- Carries the right end of a vise's rear board on a beam and houses the lever that latches it.
- Datum: the board stud's axis (14 mm stud), at the rails' undersides; x outward, y rearward. The beam's top is 8.5 mm below.
- The board is 140 mm wide and ends at x = 75.9. Rail screws, 4.2 × 13: x = -35.1 and 34.9, y = ±44.8.
- The steel deck between the rails has walls 69 mm apart inside; its underside is 17.2 mm up at the stud.
- The board's end cap locks in the shoe with a tongue 1.3 mm thick and 12 mm wide. The tongue starts at x = 72.9, is centred on y = 0 and reaches 2.2 mm below the datum.
- Lever: 22 mm wide, centred on y = -23. It turns on a loose 4 × 40 mm pin at x = -52.1, 3.5 mm below the datum, and lifts 4°.
- Latch spring: 9 mm in diameter, 17 mm long when fitted, at x = 14.4; its foot is 4.5 mm below the datum. It stands on the head of the lever's latch pin, 11 mm in diameter, which rises with the lever.
- Load: 1.2 kN of clamping, which reaches the shoe through the lever's side.
- 30,000 a year.

The lever's side brings the clamping force, so the lever lies between two long ribs with 0.4 mm of play on each side. Cross ribs at 7 mm pitch back these ribs, and five keys, 68.6 mm wide, carry the force up into the deck's walls. All this is one moulding in PA6-GF30, a tray 8.5 mm high and open below.

The spring is taller than the tray. Its pocket therefore rises through the roof in a round tower, and closes 12.5 mm above the rails' undersides. Over the lever the roof is raised into a hood, 1.8 mm thick, so that the lever can lift.

The pivot pin lies in saddles moulded into the two ribs. A third rib closes one end of its way, and a small boss takes a 3.5 × 9.5 mm tapping screw whose 6.6 mm head closes the other, so the pin needs no press fit.

The rail screws sit in counterbored blocks, and a boss round the stud supports the deck under its screw.

The part in FreeCAD (millimetres):

```python
"""Right rear shoe. The lever lies between two ribs; cross ribs back them against the clamping force. A third rib and a screw's head keep its pin in, and the end wall stops its lift.

x = 0 is the board's middle, so the brief's datum, the stud's axis, stands at x = 224.1 (BEAM_X); y and z are as in the brief."""

import FreeCAD as App
import Part
from FreeCAD import Vector
from math import radians, sqrt, tan

SIDES = (-1, 1)
DRAFT = 0.6
FRAME_X = 234
POST = 22.2
PLATE_T, PLATE_X = 2.5, FRAME_X + POST / 2
BEAM_T = 1.5
BEAM_W = 50
BEAM_X = PLATE_X + PLATE_T + BEAM_T - BEAM_W / 2
RIB = 2.4
STUD_D = 14
BOARD_L = 600
BOARD_W = 140
BOARD_H = 22
CAP_T = 3
SHOE_H = 8.5
SHOE_T = 2.2
SHOE_IN = 195
SHOE_W = 132
SHOE_SCREWS_X = (189, 259)
TONGUE_T = 1.3
TONGUE_W = 12
PILOT = 2.8
SCREW_HOLE = 5
PROFILE_L = BOARD_L - 2 * CAP_T
PROFILE_W = 34
PROFILE_SCREW_U = 25.2
DECK_T = 1.2
DECK_W = BOARD_W - 2 * PROFILE_W - 0.6
RECESS_H = 3.6
SHOE_STEP = 286
SHOE_LEDGE = 2
RECESS_Z = BOARD_H - RECESS_H
LATCH_X = 238.5
LATCH_Y = -23
LEVER_T = 2
LEVER_W = 22
LEVER_X = 172
LEVER_PIN = 4
LEVER_PIN_L = 40
KNUCKLE_R = 2.2
PEG_HEAD_D = 11
PEG_HEAD = 1.2
GLIDE_T = 0.8
LEVER_FLOOR = GLIDE_T - SHOE_H
LEVER_Z = LEVER_FLOOR + LEVER_T + KNUCKLE_R
SEAT_W, SEAT_T, SEAT_BORE, SEAT_Y = 14, 4.4, 9.6, BOARD_W / 2 - PROFILE_SCREW_U  # counterbored blocks for the rails' screws
NOSE_X, NOSE_HALF = LEVER_X - 8, SEAT_Y + SEAT_W / 2  # the shoes reach inward under the board to carry the inner screws and the levers' pins
SHOE_RIBS = [LATCH_X + 7 * k for k in range(-6, 3)]  # they lead the rails' tipping load to the keys
HOOD_X, HOOD_L, HOOD_T = 240, 48, 1.8  # their roof is raised where the lever lifts
SPRING_D = 9
SPRING_L = 17


def rounded(corners, z, inset):
    """A wire at z from square corners (x, y, radius), counterclockwise, moved in by inset."""
    points = [Vector(x, y, z) for x, y, _ in corners]
    bends = []
    for i, (_, _, radius) in enumerate(corners):
        before = (points[i] - points[i - 1]).normalize()
        after = (points[(i + 1) % len(points)] - points[i]).normalize()
        turn = before.cross(after).z  # 1 at convex corners, -1 at concave ones
        corner = points[i] + (after - before) * (inset * turn)
        r = radius - inset * turn if radius else 0
        middle = corner + (after - before) * (r * (1 - sqrt(0.5)))
        bends.append((r, corner - before * r, middle, corner + after * r))
    edges = []
    for i, (r, start, middle, end) in enumerate(bends):
        if r:
            edges.append(Part.Arc(start, middle, end).toShape())
        edges.append(Part.LineSegment(end, bends[(i + 1) % len(bends)][1]).toShape())
    return Part.Wire(edges)


def drafted(corners, z, height, angle):
    """An outline extruded up from z, its walls leaning in by angle."""
    inset = height * tan(radians(angle))
    return Part.makeLoft([rounded(corners, z, 0), rounded(corners, z + height, inset)], True, True)


def rectangle(x, y, length, width, radius=0):
    """The corners of a rectangle around (x, y)."""
    return [(x + i * length / 2, y + j * width / 2, radius) for i, j in ((1, -1), (1, 1), (-1, 1), (-1, -1))]


def block(x, y, z, length, width, height):
    """A box around (x, y) that stands on z."""
    return Part.makeBox(length, width, height, Vector(x - length / 2, y - width / 2, z))


def boss(x, y, radius, height, angle):
    """A drafted round boss on the roof, its seam turned to +y, where the keys run."""
    foot = Vector(x, y, 0)
    cone = Part.makeCone(radius, radius - height * tan(radians(angle)), height, foot)
    return cone.rotated(foot, Vector(0, 0, 1), 90)


def core_pin(d, tip, way, length):
    """A drafted pin that grows from its tip."""
    return Part.makeCone(d / 2, d / 2 + length * tan(radians(DRAFT)), length, Vector(*tip), Vector(0, 0, way))


SHOE_HOLES = [(x, s * SEAT_Y) for s in SIDES for x in SHOE_SCREWS_X]
SHOE_HALF, SHOE_OUT = SHOE_W / 2, BOARD_L / 2
KEY_H, KEY_W = RECESS_Z - DECK_T, DECK_W - 2 * DECK_T - 0.4


def rear_shoe(wall=0):
    """The shoe's corners, or those of the room inside its wall."""
    half, nose, step = SHOE_HALF - wall, NOSE_HALF - wall, 11 - wall
    x_in, x_nose, x_step, x_out = SHOE_IN + wall, NOSE_X + wall, SHOE_STEP - wall, SHOE_OUT - wall
    convex, concave = 3 - wall, 3 + wall
    return [
        (x_out, -half, convex),
        (x_out, step, convex),
        (x_step, step, concave),
        (x_step, half, convex),
        (x_in, half, convex),
        (x_in, nose, concave),
        (x_nose, nose, convex),
        (x_nose, -nose, convex),
        (x_in, -nose, concave),
        (x_in, -half, convex),
    ]


def web(x, y, length, width, radius=0):
    """A block between the cells, which thickens up to the roof."""
    return drafted(rectangle(x, y, length, width, radius), -SHOE_H, SHOE_H - SHOE_T, -1)


SPRING_FOOT = LEVER_FLOOR + LEVER_T + PEG_HEAD
SPRING_TOP = SPRING_FOOT + SPRING_L
KEEPER_Y = LATCH_Y + LEVER_PIN_L / 2 + 3.6
SADDLE_HALF = LEVER_W / 2 + 3.5


def pin_saddle():
    """Cored from above through both ribs: the lever's pin lies in it with play, its ends under the roof."""
    half = LEVER_PIN / 2 + 0.1
    top = 1 - LEVER_Z
    profile = [(-half - 0.05, top), (-half, -half), (half, -half), (half + 0.05, top)]
    points = [Vector(LEVER_X + x, LATCH_Y + SADDLE_HALF, LEVER_Z + z) for x, z in profile]
    saddle = Part.Face(Part.makePolygon(points + points[:1])).extrude(Vector(0, -2 * SADDLE_HALF, 0))
    bottom = [e for e in saddle.Edges if e.BoundBox.ZMax < LEVER_Z - half + 0.01 and e.BoundBox.YLength > 1]
    return saddle.makeFillet(half - 0.1, bottom)


keys, end = SHOE_RIBS[::2], SHOE_RIBS[-1]
front, back = (LATCH_Y + s * (LEVER_W / 2 + 1.4) for s in SIDES)
ribs = [(NOSE_X, end, y, y) for y in (front, back)] + [(NOSE_X, SHOE_STEP, SEAT_Y, SEAT_Y), (NOSE_X, end, *[LATCH_Y - LEVER_PIN_L / 2 - 1.3] * 2)]
ribs += [(x, x, *span) for x in SHOE_RIBS for span in ((-SHOE_HALF, front), (back, SHOE_HALF))]

# A tray, open below, that slides on the beam
ledge = [(x - SHOE_LEDGE * (x <= SHOE_IN), y * (1 + SHOE_LEDGE / SHOE_HALF), r) for x, y, r in rear_shoe()]
p = drafted(rear_shoe(), -SHOE_H, SHOE_H, 1).fuse(drafted(ledge, -SHOE_H, SHOE_T, 1)).removeSplitter()

# Ribs, boss and keys
cells = drafted(rear_shoe(2.2), -SHOE_H, SHOE_H - SHOE_T, 1)
for x0, x1, y0, y1 in ribs:
    cells = cells.cut(web((x0 + x1) / 2, (y0 + y1) / 2, x1 - x0 + 2, y1 - y0 + 2))
cells = cells.cut(web(BEAM_X, 0, STUD_D + 6, STUD_D + 6, 4))
for x, y in SHOE_HOLES:
    cells = cells.cut(web(x, y, SEAT_W, SEAT_W))
p = p.cut(cells)
p = p.fuse(boss(BEAM_X, 0, (STUD_D + 6.4) / 2, KEY_H, DRAFT))
for x in keys:
    p = p.fuse(drafted(rectangle(x, 0, RIB, KEY_W), 0, KEY_H, DRAFT))
p = p.removeSplitter()

# The tongue's slot is widest below
widening = 2 * SHOE_H * tan(radians(DRAFT))
slot = rectangle((PROFILE_L + TONGUE_T) / 2, 0, TONGUE_T + 0.4 + widening, TONGUE_W + 1 + widening)
p = p.cut(drafted(slot, -SHOE_H, SHOE_H, DRAFT))

# The eye is narrowest on the beam, where the stud is strongest
p = p.cut(core_pin(STUD_D + 0.3, (BEAM_X, 0, -SHOE_H), 1, SHOE_H + KEY_H))
for x, y in SHOE_HOLES:
    p = p.cut(core_pin(SEAT_BORE, (x, y, -SEAT_T), -1, SHOE_H - SEAT_T))
    p = p.cut(Part.makeCylinder(SCREW_HOLE / 2, SHOE_H, Vector(x, y, -SHOE_H)))

# Hood, spring housing and the keeper screw's boss
hood = rectangle(HOOD_X, LATCH_Y + 1, HOOD_L + 4, LEVER_W + 5, 2)
p = p.fuse(drafted(hood, 0, HOOD_T, DRAFT))
p = p.fuse(boss(LATCH_X, LATCH_Y, PEG_HEAD_D / 2 + 2.8, SPRING_TOP + 2, 5))
p = p.fuse(boss(LEVER_X, KEEPER_Y, 4, SHOE_H, DRAFT))
p = p.removeSplitter()

spring_pocket = Part.makeCone(
    PEG_HEAD_D / 2 + 0.8, SPRING_D / 2 + 0.4, SPRING_TOP + SHOE_T, Vector(LATCH_X, LATCH_Y, -SHOE_T)
)
p = p.cut(spring_pocket).cut(pin_saddle())

# Cored from below: the way of the lever's pin on each side of the saddle, and the room under the hood
for near, far in ((-SADDLE_HALF, -LEVER_PIN_L / 2 - 0.15), (SADDLE_HALF, 1.5 * LEVER_PIN_L + 2)):
    p = p.cut(block(LEVER_X, LATCH_Y + (near + far) / 2, -SHOE_T, 2 * LEVER_PIN, abs(far - near), GLIDE_T))
p = p.cut(block(HOOD_X, LATCH_Y, -SHOE_T, HOOD_L, LEVER_W + 0.5, SHOE_T))

p = p.cut(core_pin(PILOT, (LEVER_X, KEEPER_Y, -SHOE_T), 1, SHOE_T + SHOE_H))
p = p.cut(block(LEVER_X, LATCH_Y, -SHOE_T, 11, LEVER_W + 0.5, 2 * SHOE_T))

result = p.removeSplitter()
Part.show(result)
```
